I need the contact that receives a 6 mm power pin of the car in our charging connector. Each must be able to carry 16 A all night. There are four in a connector, so 80,000 a year.

Pushing the connector in may take 100 N over seven contacts, so allow 14 N for this one. It must keep its grip over years of daily use.

Sizes in mm, z from the connector's rim. The mouth lies at z = 13. The contact sits in a plastic bore, 8.6 across at the mouth and 9.2 at z = 42, where it steps out to 10.4. From behind, a retainer closes the bore at z = 47 and leaves a 4.8 hole. Push and pull must end on these two faces. Rain that enters the bore mustn't get past z = 47; a silicone O-ring, 8 x 1.5, is available.

A stranded 2.5 mm² copper core arrives from behind. The assemblers have hand crimp tools.

The contact has to be spring and conductor at once, which is why I choose phosphor bronze. It is turned and reamed, and silver plating keeps the contact resistance low.

Two crossed slits, 24 mm long, make four fingers. The bore is 5.75 mm, so the pin opens each finger by 0.125 mm. Behind a short contact band the bore widens to 6.4 mm, which thins the fingers to 0.8 mm. About 21 mm from the root each then presses with 3 × 110,000 × 0.45 × 0.125 / 21³ = 2 N. That is 8 N in all, and friction is only part of it. The bending stress is 3 × 110,000 × 0.86 × 0.125 / 21² = 80 MPa, low enough for the fingers to spring back.

A 10.2 mm collar fills the space from z = 42 to 47 and takes push and pull. Its groove, 8 mm at the root, squeezes the O-ring by 20%.

The 4 mm barrel is crimped on the core. Its solid part has 12.6 mm², so 1.3 A/mm².

The part in OpenSCAD (millimetres):

```openscad
// Power socket. Four sprung fingers, a collar with an O-ring groove, and a barrel that is crimped on the wire.

$fn = 96;
eps = 0.01;

collar_z = 42;
collar_end = 47;
barrel_end = 60;

mouth = 13;
body = 8;
bore = 5.75;
relief = 6.4;
slit = 24;
collar = 10.2;
root = 8;
cord = 1.5;
barrel = 4;
wire = 2.4;

slit_w = 0.6;
crimp_depth = 7;

floor_z = mouth + slit + 1.5;
groove = [for (s = [-1, 1]) (collar_z + collar_end) / 2 + s * 2 * cord / 3];

// (diameter, z) from the mouth to the floor. The socket is relieved behind its contact band.
socket_bore = [
    [bore + 0.8, mouth],
    [bore, mouth + 0.4],
    [bore, mouth + 3],
    [relief, mouth + 4.5],
    [relief, floor_z - 2],
    [bore, floor_z - 1.5],
    [bore, floor_z]
];

// A solid of revolution about z, from (diameter, z) points.
module turned(points) {
    rotate_extrude()
        polygon([for (p = points) [p[0] / 2, p[1]]]);
}

module socket() {
    difference() {
        turned(concat(socket_bore, [
            [0, floor_z + 0.3 * bore],
            [0, barrel_end],
            [barrel, barrel_end],
            [barrel, collar_end],
            [collar, collar_end],
            [collar, groove[1]],
            [root, groove[1]],
            [root, groove[0]],
            [collar, groove[0]],
            [collar, collar_z],
            [body, collar_z],
            [body, mouth]
        ]));

        translate([0, 0, barrel_end - crimp_depth])
            cylinder(d = wire, h = crimp_depth + eps);

        for (a = [0, 90])
            rotate([0, 0, a])
                translate([-collar / 2, -slit_w / 2, mouth - eps])
                    cube([collar, slit_w, slit + eps]);
    }
}

socket();
```
